Job: take the drive off a tiny brushed motor in a toy quadcopter and pass it to a plastic wheel beside it.

Measure from the motor's front face, z along its shaft. The shaft is 1.0 mm across and ends at z 5.0. A nose on the motor, 2.5 across, stands 0.5 high. Motor and pinion go in together from below, through a hole 4.4 across that reaches from z 0 to 1.2.

The wheel has 32 teeth, module 0.3, pressure angle 20°, profile shift -0.35, teeth thinned by 0.04 for play. Its axis is 6.3 away, and this distance may be off by 0.1 either way. Its teeth lie between z 2.0 and 4.0, at full width from 2.4 up. It is lowered into mesh from above after the motor is in.

Speed is up to 37,000 rpm, torque 2.9 mN·m when the rotor is blocked. No grease. There are four per craft, so we need 400,000 a year.

With 6.3 mm between axes and module 0.3, the pair has 42 teeth, so this one has 10. So few teeth would be undercut at the root; a shift of +0.35, which the wheel's -0.35 balances, thickens them. The teeth are 3.75 mm across their tips and pass the 4.4 mm hole.

I shorten the tips to 0.9 of a module. That leaves them 0.13 mm at the wheel's roots. I thin the teeth by 0.04 mm, like the wheel's. Of the 0.08 mm of backlash, axes 0.1 mm too close take 0.07.

It is moulded in PA6. A blocked rotor puts 2.9/1.5 = 1.9 N on 1.6 mm of tooth, or 1.9/(1.6 x 0.3 x 0.3) = 13 MPa with a form factor of 0.3. The 0.95 mm bore presses onto the 1.0 mm shaft, with 0.7 mm of wall left under the teeth.

The length is 4 mm. Pressed flush with the shaft's end, it starts at z 1.0, clear of the motor's nose, and covers the wheel's teeth fully. The last 0.4 mm at the top is pointed, so the wheel slips in.

The part in CadQuery (millimetres):

```python
"""Pinion. Its lower end is at z 0 here, which is z 1.0 from the motor's front face."""

import math
import cadquery as cq

MODULE = 0.3
PRESSURE_ANGLE = 20
PINION_TEETH = 10
SHIFT = 0.35  # plus on the pinion, minus on the gear
BACKLASH, DEDENDUM = 0.08, 1.35  # the mesh runs with its centres 0.1 nearer or further; mm, modules
PINION_WIDTH, PINION_BORE = 4, 0.95  # pressed on until the ram lands on the end of the motor's shaft
TOOTH_LEAD = 0.4  # the teeth are pointed at the ends that meet first


def turned(*profile):
    """A solid of revolution about z from (radius, height) corners."""
    return cq.Workplane("XZ").polyline(profile).close().revolve(360, (0, 0, 0), (0, 1, 0))


def bore(d, mouth, end, lead_in=0.2):
    """A parallel hole from height mouth to height end, with a lead-in."""
    inward = math.copysign(lead_in, end - mouth)
    return turned((0, mouth), (d / 2 + lead_in, mouth), (d / 2, mouth + inward), (d / 2, end), (0, end))


def teeth(count, shift, addendum=1.0, full=1.0, z=0):
    """The outline at height z of an involute wheel with one tooth on +x; full under 1 gives the low, narrow teeth of a pointed end."""
    alpha, pitch_r = math.radians(PRESSURE_ANGLE), MODULE * count / 2
    base_r, tip_r, root_r = pitch_r * math.cos(alpha), pitch_r + MODULE * (addendum + shift), pitch_r - MODULE * (DEDENDUM - shift)
    thick = MODULE * (math.pi / 2 + 2 * shift * math.tan(alpha)) - BACKLASH / 2

    def flank(r, centre, side):
        roll = math.acos(min(base_r / r, 1))
        angle = centre + side * full * (thick / (2 * pitch_r) + math.tan(alpha) - alpha - math.tan(roll) + roll)
        r = root_r + (r - root_r) * full
        return r * math.cos(angle), r * math.sin(angle)

    step = 2 * math.pi / count
    wheel = cq.Workplane("XY", origin=(0, 0, z)).moveTo(*flank(root_r, 0, -1))
    for k in range(count):
        wheel = (
            wheel.threePointArc(flank(pitch_r, k * step, -1), flank(tip_r, k * step, -1))
            .lineTo(*flank(tip_r, k * step, 1))
            .threePointArc(flank(pitch_r, k * step, 1), flank(root_r, k * step, 1))
        )
        if k < count - 1:
            wheel = wheel.lineTo(*flank(root_r, (k + 1) * step, -1))
    return wheel.close()


lead = cq.Solid.makeLoft(
    [
        teeth(PINION_TEETH, SHIFT, 0.9, full, z).val()
        for z, full in ((PINION_WIDTH - TOOTH_LEAD, 1), (PINION_WIDTH, 0.3))
    ],
    True,
)

pinion = (
    teeth(PINION_TEETH, SHIFT, 0.9)
    .extrude(PINION_WIDTH - TOOTH_LEAD)
    .union(cq.Workplane(obj=lead))
    .cut(bore(PINION_BORE, 0, PINION_WIDTH))
)

result = pinion
```
